- Holds the left headlamp inside a robot's faceted nose, and closes the space behind the lamp's window.
- Datum: the lamp's axis, which points straight ahead, at the lamp's flat back.
- Lamp: bought, 52 across, 0.2 kg, with an M20 stem 16 long to the rear and a nut 30 across flats.
- The hull's lid lies 27 below the axis and must not be touched.
- Outboard, the nose's side skirt, 2 mm steel sheet, is the only support. Its inner face is 69 away near the lid and 78 away at 36 above the axis.
- In front, the nose's mask slopes: it is 25 ahead on the axis and, near the lid, 51 ahead at 99 inboard, where the window ends.
- The mask is already welded on, so this part comes in from behind.
- Vibration, spray and grit. 100 a year.

The lamp needs a flat seat square to the direction of travel, while the mask in front of it slopes away. One piece of 2 mm DC01 answers both with a single fold of about 40°. The outer panel is the seat, and the inner panel runs forward to the inboard end of the window.

The seat is 62 mm high, from 1 mm above the lid to 36 mm above the axis, so the 52 mm lamp lies fully on it. The fold is 39 mm inboard of the axis, which leaves 11 mm of flat beside the lamp and room for the nut behind. The stem passes a 20.5 mm hole.

The outer edge is cut to the skirt's slope and welded along it. The inner panel stops at least 1 mm behind the mask, so errors in the welded nose don't keep the part from going in. Laser and brake need no tool of its own, and it is powder-coated with the nose.

Without a roof, a gap up to 39 mm wide stays open between the panels' top edge and the mask, and spray and grit that enter by the window pass over the edge into the nose. So a flat roof of the same 2 mm sheet is welded in flush with the top of both panels, before the part goes into the nose. It passes 8 mm above the lamp and ends 1 mm behind the mask, whose flat front it follows at the inboard end. Slits of about 1 mm or less stay open round it, and up to 2 mm in the outer corner, where the window's edge rises above the roof. The upright slit between the inner panel and the mask widens from 1 mm near the lid to 3 mm under the roof.

The part in build123d (millimetres):

```python
"""Left lamp well, drawn in its place on the robot: x to the robot's left, y to its back, z up from the ground.
The lamp's axis points to -y at x = 165, z = 411, and the lamp's flat back lies at y = -498."""

import math
from build123d import *

X, Y, Z = Vector(1, 0, 0), Vector(0, 1, 0), Vector(0, 0, 1)


def tan(degrees):
    return math.tan(math.radians(degrees))


RIM_Z = 352
RIM_T = 20
LID_T = 10
SQUEEZED = 2
LID_Z = RIM_Z + RIM_T + SQUEEZED
LID_TOP = LID_Z + LID_T
SKIN = 2
DECK_Z = 521
LEDGE_Z = 492
STEP_Y = 215
COWL_X = 150
RIDGE, BROW, CHIN = Vector(61, -524, 504), Vector(79, -551, 457), Vector(40, -551, 310)
TEMPLE, CREST, SHOULDER = Vector(243, -504, 449), Vector(125, -320, DECK_Z), Vector(274, -180, DECK_Z)
SKIRT_FOOT = Vector(254, -180, LID_TOP)
LAMP, WELL_Y = (165, 411), -496
TOWER_X = 90
TOWER = [(198, DECK_Z + SKIN), (198, 718), (238, 778), (402, 778), (443, 727), (488, 727), (488, 629), (461, 599), (403, 599), (403, DECK_Z + SKIN)]


def at(point, z=Z, x=None):
    """A place with its z axis along z."""
    z = Vector(z)
    return Plane(Vector(point), Vector(x) if x is not None else X if abs(z.X) < 1e-6 else Y if abs(z.Y) < 1e-6 else Z.cross(z), z).location


def half(*corners):
    """The half section of a turned piece from (diameter, z); a third number chamfers that corner."""
    given, points = [Vector(c[0] / 2, 0, c[1]) for c in corners], []
    for k, (p, corner) in enumerate(zip(given, corners)):
        near = (given[k - 1], given[(k + 1) % len(given)])
        points += [p + (q - p).normalized() * corner[2] for q in near] if len(corner) > 2 else [p]
    return Face(Wire.make_polygon(points))


def bore(points, way, *corners):
    """Cuts a hole of this half section (diameter, depth) in from each point."""
    tool = Solid.revolve(half((0, corners[0][1]), *corners, *([(0, corners[-1][1])] if corners[-1][0] else [])), 360, Axis.Z)
    add([tool.moved(at(p, way)) for p in points], mode=Mode.SUBTRACT)


def drill(points, way, d, depth, sink=0):
    bore(points, way, *([(sink, 0), (d, (sink - d) / 2)] if sink else [(d, 0)]), (d, depth))


def flip(p):
    return Vector(-p.X, p.Y, p.Z)


def across(*points):
    """A facet that is symmetric about the middle, from its corners on the left."""
    return [*points, *(flip(p) for p in points[::-1])]


def normal(facet):
    return sum(((a - facet[0]).cross(b - facet[0]) for a, b in zip(facet[1:], facet[2:])), Vector()).normalized()


def upon(facet, x=None, y=None, z=None):
    """The point in a facet's plane that has the two coordinates given."""
    n, known = normal(facet), Vector(x or 0, y or 0, z or 0)
    way = X if x is None else Y if y is None else Z
    return known + way * (n.dot(facet[0] - known) / n.dot(way))


def folded(facets, t, radius, inside, beside=()):
    """Bent sheet from the facets of its inner face. Each facet is bent off the first one that it shares an edge with.
    inside is a point on the hollow side; where a facet beside it meets in a valley, the edge stands back for the weld."""
    def joined(a, b):
        """b wound the same way as a, the edge that they share in each, and the angle between them, positive on a ridge."""
        for c in (b, b[::-1]):
            for i in range(len(a)):
                for j in range(len(c)):
                    if (a[i - 1] - c[j]).length + (a[i] - c[j - 1]).length < 0.01 and normal(a).dot(normal(c)) > -0.99:
                        return c, i, j, math.degrees(math.atan2(normal(a).cross(normal(c)).dot((a[i] - a[i - 1]).normalized()), normal(a).dot(normal(c))))

    facets, bends = [facets[0] if normal(facets[0]).dot(facets[0][0] - Vector(inside)) > 0 else facets[0][::-1], *facets[1:]], []
    for k in range(1, len(facets)):
        first, (facets[k], i, j, angle) = next((m, join) for m in range(k) if (join := joined(facets[m], facets[k])))
        bends.append((first, i, k, j, angle))
    back = [[0] * len(f) for f in facets]
    for k, facet in enumerate(facets):
        for other in [*facets, *beside]:
            if join := joined(facet, other):
                back[k][join[1]] = t * tan(max(-join[3], 0) / 2) + 0.05
    for first, i, k, j, angle in bends:
        back[first][i] = back[k][j] = (radius + t * (angle < 0)) * tan(abs(angle) / 2)
    flats = []
    for facet, set_back in zip(facets, back):
        n, flat = normal(facet), []
        for i, p in enumerate(facet):
            j = (i + 1) % len(facet)
            u, v = n.cross(p - facet[i - 1]).normalized(), n.cross(facet[j] - p).normalized()
            flat.append(p + (u * (set_back[i] - u.dot(v) * set_back[j]) + v * (set_back[j] - u.dot(v) * set_back[i])) / (1 - u.dot(v) ** 2))
        flats.append(flat)
    solids = [Solid.extrude(Face(Wire.make_polygon(flat)), normal(facet) * t) for flat, facet in zip(flats, facets)]
    ends = [facets[first][i - e] for first, i, *_ in bends for e in (0, 1)]
    for first, i, k, j, angle in bends:
        a, b, n = flats[first][i - 1], flats[first][i], normal(facets[first])
        way = (b - a).normalized()
        relief = [1.5 * t * (sum((end - corner).length < 0.01 for end in ends) > 1) for corner in (facets[first][i - 1], facets[first][i])]
        p, q = a + way * (max((flats[k][j] - a).dot(way), 0) + relief[0]), b + way * (min((flats[k][j - 1] - b).dot(way), 0) - relief[1])
        axis = Axis(p - n * radius, way) if angle > 0 else Axis(p + n * (radius + t), -way)
        solids.append(Solid.revolve(Face(Wire.make_polygon([p, q, q + n * t, p + n * t])), abs(angle), axis))
    return solids[0].fuse(*solids[1:], tol=1e-4).clean() if bends else solids[0]


def strip(points, x0, x1):
    """The facets of a strip across x that follows points (y, z)."""
    return [[Vector(x0, *a), Vector(x1, *a), Vector(x1, *b), Vector(x0, *b)] for a, b in zip(points, points[1:])]


UNDER = (0, 0, 300)
CHEEK = [BROW, CHIN, TEMPLE]
PEAK, JAW = upon(CHEEK, x=185, z=481), upon(CHEEK, x=232, z=374)
SKIRT = [SHOULDER, SKIRT_FOOT, TEMPLE]
WALL = [SHOULDER, SKIRT_FOOT, SKIRT_FOOT + Y]
TAIL = [Vector(0, 572, LEDGE_Z), Vector(1, 572, LEDGE_Z), Vector(0, 612, LID_TOP)]
BLISTER_TOP = [Vector(225, -93, 531), Vector(225, 148, 531)]
BLISTER_IN = [Vector(196, -135, DECK_Z), Vector(196, STEP_Y, DECK_Z)]
BLISTER_OUT = [upon(WALL, y=y, z=LEDGE_Z + 2) for y in (-90, STEP_Y)]
KNUCKLE = [upon(WALL, y=y, z=452) for y in (STEP_Y, upon(TAIL, x=0, z=452).Y)]
LEDGE_EDGE = [Vector(240, y, LEDGE_Z) for y in (STEP_Y, TAIL[0].Y)]
SKIRT_END = upon(TAIL, x=SKIRT_FOOT.X, z=SKIRT_FOOT.Z)
SENSOR_FACE = across(BROW, RIDGE)
FACETS = {
    "cheek": [CHIN, BROW, PEAK, TEMPLE, upon(CHEEK, x=77, z=425), upon(CHEEK, x=64, z=376), upon(CHEEK, x=234, z=389), JAW],
    "flank": [RIDGE, BROW, CREST],
    "valley": [BROW, CREST, SHOULDER],
    "wing": [BROW, SHOULDER, PEAK],
    "temple": [SHOULDER, TEMPLE, PEAK],
    "skirt": [SHOULDER, TEMPLE, upon(SKIRT, y=TEMPLE.Y, z=LID_TOP + 1), upon(SKIRT, y=SKIRT_FOOT.Y, z=LID_TOP + 1)],
    "wall": [SKIRT_FOOT, SHOULDER, *BLISTER_OUT, *KNUCKLE, SKIRT_END],
    "blister": [*BLISTER_TOP, *BLISTER_OUT[::-1]],
    "blister in": [*BLISTER_TOP, *BLISTER_IN[::-1]],
    "blister front": [BLISTER_TOP[0], BLISTER_OUT[0], SHOULDER],
    "blister nose": [BLISTER_TOP[0], BLISTER_IN[0], SHOULDER],
    "blister back": [BLISTER_TOP[1], BLISTER_OUT[1], BLISTER_IN[1]],
    "bevel": [*KNUCKLE, *LEDGE_EDGE[::-1]],
    "ledge": [*LEDGE_EDGE, *(Vector(COWL_X + SKIN, p.Y, LEDGE_Z) for p in LEDGE_EDGE[::-1])],
}
DECK = across(CREST, SHOULDER, *BLISTER_IN)
TOWER_STRIP = strip(TOWER, -TOWER_X, TOWER_X)
SHELL = [DECK, SENSOR_FACE, *TOWER_STRIP, *FACETS.values(), *([flip(p) for p in f] for f in FACETS.values())]


def panel(*facets, inside=UNDER):
    return folded([FACETS[f] if isinstance(f, str) else f for f in facets], SKIN, SKIN, inside, SHELL)


low, high, inner = LID_TOP + 1, TEMPLE.Z - 2, upon(CHEEK, x=66, z=LID_TOP + 1) + Y * 3
outer = [upon(SKIRT, y=WELL_Y - SKIN, z=z) for z in (low, high)]
plate = [*(Vector(p.X, WELL_Y, p.Z) for p in outer), Vector(126, WELL_Y, high), Vector(126, WELL_Y, low)]
# The roof's back edges are drawn into both panels, for the weld; its front edge stays 1 clear of the mask's flat front and its cheek
roof_z, clear = high - SKIN, Y * 1.1
side = upon(SKIRT, y=TEMPLE.Y, z=roof_z).X
roof = [Vector(side, WELL_Y - 1, roof_z), Vector(126, WELL_Y - 1, roof_z), Vector(inner.X, inner.Y - 1, roof_z),
        Vector(inner.X, BROW.Y, roof_z) + clear, upon(CHEEK, y=BROW.Y, z=roof_z) + clear, upon(CHEEK, x=side, z=roof_z) + clear]
with BuildPart() as well:
    add(panel(plate, [plate[3], plate[2], Vector(inner.X, inner.Y, high), inner]))
    add(Solid.extrude(Face(Wire.make_polygon(roof)), Z * SKIN))
    drill([(LAMP[0], WELL_Y, LAMP[1])], -Y, 20.5, SKIN)

result = well.part
```
